- **Job:** the dark, glossy front of a hair barrette; it carries the steel clasp and hides it.
- **Datum:** centre of the clasp strip's convex back, x along the strip.
- **Clasp strip:** 0.4 mm thick. Its back is arched at 80 mm radius to x = ±18.0, then runs flat for 15 mm, falling 13°. Beside the flats, lugs start to bend down 5 mm from the centreline.
- **Openings:** one along each flat, 2.8 mm wide near its round outer end, which is 11.85 mm from the arch's end.
- **Spring feet:** they slide outward under the flats to 7.35 mm from the arch's end. This part must stop them before 8.2 mm.
- **To hide:** metal 14.4 mm wide, reaching x = ±32.6.
- **Room:** 80 × 20 mm seen from the front.
- **Load:** 50 N pulling it off the strip, even at one end.
- **Setting:** damp hair, hair spray; no gaps that catch hair.
- **Tooling:** two-part moulds without slides.
- **Number:** 200,000 a year.

Gloss, 200,000 a year and built-in fixings point to injection-moulded ABS, which is tough enough for pegs that are headed hot.

The slab is 70 × 16.5 mm and 3 mm thick, so it overhangs the metal all round. Its hollow side has a 110 mm radius. The strip is more tightly arched, so a bed 10 mm wide, 0.1 mm high in the middle and up to about 0.9 mm over the flats, fills the gap where hair could wedge.

Two 2.5 mm pegs stand 10.3 mm out along the flats, with 0.3 mm of end play in the openings. A pull of 50 N at one end puts about 56 N on the nearer peg: 56 / 4.9 ≈ 11 MPa. A groove of 0.5 mm radius rounds each root.

The heads, 5 mm across and 1.2 mm thick, overlap the openings by 1.1 mm a side. Their inner edges lie 7.8 mm from the arch's end, where they stop the spring's feet. The top edge is rounded to 1.7 mm.

The part in CadQuery (millimetres):

```python
"""Cover. The origin is the middle of the slab's hollow side, 0.1 mm above the back of the clasp strip, here called the base."""

import cadquery as cq

COVER_L, COVER_W, COVER_T, COVER_R = 70, 16.5, 3, 110
COVER_CORNER, COVER_TOP_EDGE, COVER_LOW_EDGE = 5, 1.7, 0.7
BED_H = 0.1  # a bed on the hollow side follows the base and leaves hair no gap; its height in the middle
PEG_U, PEG_D, PEG_ROOT_R = 10.3, 2.5, 0.5  # two pegs, each with a groove that rounds its root
HEAD_D, HEAD_H, HEAD_EDGE = 5, 1.2, 0.4  # headed hot over the base, where they also stop the spring's feet
BASE_T, BASE_BEND, LEAN = 0.4, 0.8, 13
BASE_R = 80
END_U = 15
LUG_Y = 6.2  # outer faces of the base's lugs
FOLD = BASE_BEND + BASE_T
FOLD_Y = LUG_Y - FOLD
HINGE_END = (
    cq.Location((0, 0, -BED_H - BASE_R))
    * cq.Location((0, 0, 0), (0, 1, 0), LEAN)
    * cq.Location((0, 0, BASE_R))
)
CATCH_END = cq.Location((0, 0, 0), (0, 0, 1), 180) * HINGE_END


def on_end(end, u, depth):
    """A point on one of the base's flat ends, in the side view."""
    x, _, z = (end * cq.Location((u, 0, -depth))).toTuple()[0]
    return x, z


def cover_bed():
    """Flat end, arch, flat end."""
    top = -COVER_T / 2
    return (
        cq.Workplane("XZ")
        .moveTo(*on_end(CATCH_END, END_U, 0))
        .lineTo(*on_end(CATCH_END, 0, 0))
        .threePointArc((0, -BED_H), on_end(HINGE_END, 0, 0))
        .lineTo(*on_end(HINGE_END, END_U, 0))
        .lineTo(*on_end(HINGE_END, END_U, top))
        .lineTo(*on_end(HINGE_END, 0, top))
        .threePointArc((0, -BED_H - top), on_end(CATCH_END, 0, top))
        .lineTo(*on_end(CATCH_END, END_U, top))
        .close()
        .extrude(FOLD_Y, both=True)
    )


def cover_body():
    """The cover without its pegs."""
    outline = cq.Workplane().box(COVER_L, COVER_W, COVER_R).edges("|Z").fillet(COVER_CORNER)
    cover = (
        cq.Workplane("XZ", origin=(0, 0, -COVER_R))
        .circle(COVER_R + COVER_T)
        .circle(COVER_R)
        .extrude(COVER_W, both=True)
        .intersect(outline)
    )
    cover = cover.faces(">Z").edges().fillet(COVER_TOP_EDGE)
    cover = (
        cover.faces(cq.selectors.NearestToPointSelector((0, 0, -COVER_R)))
        .edges()
        .fillet(COVER_LOW_EDGE)
    )
    cover = cover.union(cover_bed())
    groove = cq.Solid.makeTorus(PEG_D / 2 + PEG_ROOT_R, PEG_ROOT_R)
    for end in (HINGE_END, CATCH_END):
        cover = cover.cut(cq.Workplane(obj=groove.moved(end * cq.Location((PEG_U, 0, 0)))))
    return cover


head = (
    cq.Workplane(origin=(0, 0, -BASE_T))
    .circle(HEAD_D / 2)
    .extrude(-HEAD_H)
    .faces("<Z")
    .edges()
    .fillet(HEAD_EDGE)
)
# moulded upright, the shank swells into its opening when headed
peg = cq.Workplane().circle(PEG_D / 2).extrude(-BASE_T).union(head)

cover = cover_body()
for end in (HINGE_END, CATCH_END):
    cover = cover.union(cq.Workplane(obj=peg.val().moved(end * cq.Location((PEG_U, 0, 0)))))

result = cover
```
